Design the roof over the mains gear in a test station's control tray (20 a year). Every cable from above enters through it by a screwed gland, and nothing may drop past it.

The tray is 655 mm wide inside, with 2 mm bend radii at its back corners. The cover's inner face lies 72.5 mm in front of the tray's. M4 × 10 screws come through both 2 mm sheets at −280, 0 and 200 mm from the tray's middle.

Gland centres, as distance from the middle / distance from the tray's face:
- M20 × 1.5: −310/52, −310/18, −250/46, −195/46, 155/44, 310/50
- M12 × 1.5: −222/18, 40/31, 78/18, 78/46, 98/18, 98/46, 124/44, 230/20, 273/20

The glands' threads are 8 mm long. The spanner must not need a nut held below.

Fifteen glands without nuts need threads in the plate itself, and the cover and tray need threads in its edges. Both point to a thick plate, so it is 10 mm aluminium, 6061-T6. The glands' 8 mm threads engage fully, and an M4 thread in the edge keeps 3 mm of metal on each side.

The outline is laser-cut, 654 × 72.5 mm, which leaves 0.5 mm at each end inside the tray. The two back corners are cut off by 2 mm to clear the tray's bends. The holes are then drilled and tapped in a jig: six M20 and nine M12 through the face, and three M4 in each long edge, 12 mm deep for 8 mm of screw.

The plate fills the whole depth between tray and cover, so it also spaces the cover along its upper edge.

The model, in CadQuery:

```python
"""Gland plate. Shuts the top of the mains gear's room; every cable from above enters by a gland.

x runs along the tray from its middle, z out from its face, and y up: the plate lies 140 to 150 above the tray's middle.
"""

import math
import cadquery as cq

PITCH = {3: 0.5, 4: 0.7, 5: 0.8, 6: 1, 8: 1.25}
PROFILE = 40
UPRIGHT_Y = (300, 1000)
TRAY_T = 2
TRAY_PLAY = 1
TRAY_W = UPRIGHT_Y[1] - UPRIGHT_Y[0] - PROFILE - TRAY_PLAY
GLAND_PLATE_V, GLAND_PLATE_W = (140, 150), TRAY_W - 2 * TRAY_T - 1  # the roof over the mains gear
GLAND_PLATE_SCREWS = [(u, sum(GLAND_PLATE_V) / 2) for u in (-280, 0, 200)]
GLAND_D = 20
SMALL_GLAND_D = 12
ENTRIES = {  # the glands in that roof: along the tray, and out from its face
    "Cable gland": {"front shoe": (-310, 52), "main switch": (-250, 46), "motor": (-195, 46), "rear shoe": (310, 50)},
    "Triple gland": {"contactor": (-310, 18), "buttons": (155, 44)},
    "Small gland": {"earth": (-222, 18), "valves": (40, 31), "near stop": (78, 18), "far stop": (78, 46), "hood": (98, 18), "dump valve": (98, 46),
                    "panel": (124, 44), "inputs": (230, 20), "more inputs": (273, 20)},
}
COVER_H = 74.5
COVER_T = 2


def tapped(m, depth):
    """A blind thread, drilled three pitches deeper, that ends in the drill's point: the tool, upwards from the origin."""
    r = round(m - PITCH[m], 1) / 2
    drilled = depth + 3 * PITCH[m]
    point = r * math.tan(math.radians(20))
    return (
        cq.Workplane("XZ")
        .polyline([(0, 0), (m / 2, 0), (m / 2, depth), (r, depth), (r, drilled), (0, drilled + point)])
        .close()
        .revolve(360, (0, 0), (0, 1))
    )


half, depth, c = GLAND_PLATE_W / 2, COVER_H - COVER_T, TRAY_T
plate = (
    cq.Workplane("XZ", origin=(0, GLAND_PLATE_V[1], 0))
    .polyline([(c - half, 0), (half - c, 0), (half, c), (half, depth), (-half, depth), (-half, c)])
    .close()
    .extrude(GLAND_PLATE_V[1] - GLAND_PLATE_V[0])
)

for piece, glands in ENTRIES.items():
    plate = (
        plate.copyWorkplane(cq.Workplane("XZ", origin=(0, GLAND_PLATE_V[0], 0)))
        .pushPoints(list(glands.values()))
        .hole(SMALL_GLAND_D if piece == "Small gland" else GLAND_D)  # M12 and M20 x 1.5
    )

bottom = tapped(4, 12)
top = bottom.mirror("XY").translate((0, 0, depth))
for x, y in GLAND_PLATE_SCREWS:
    plate = plate.cut(bottom.translate((x, y, 0))).cut(top.translate((x, y, 0)))

result = plate
```
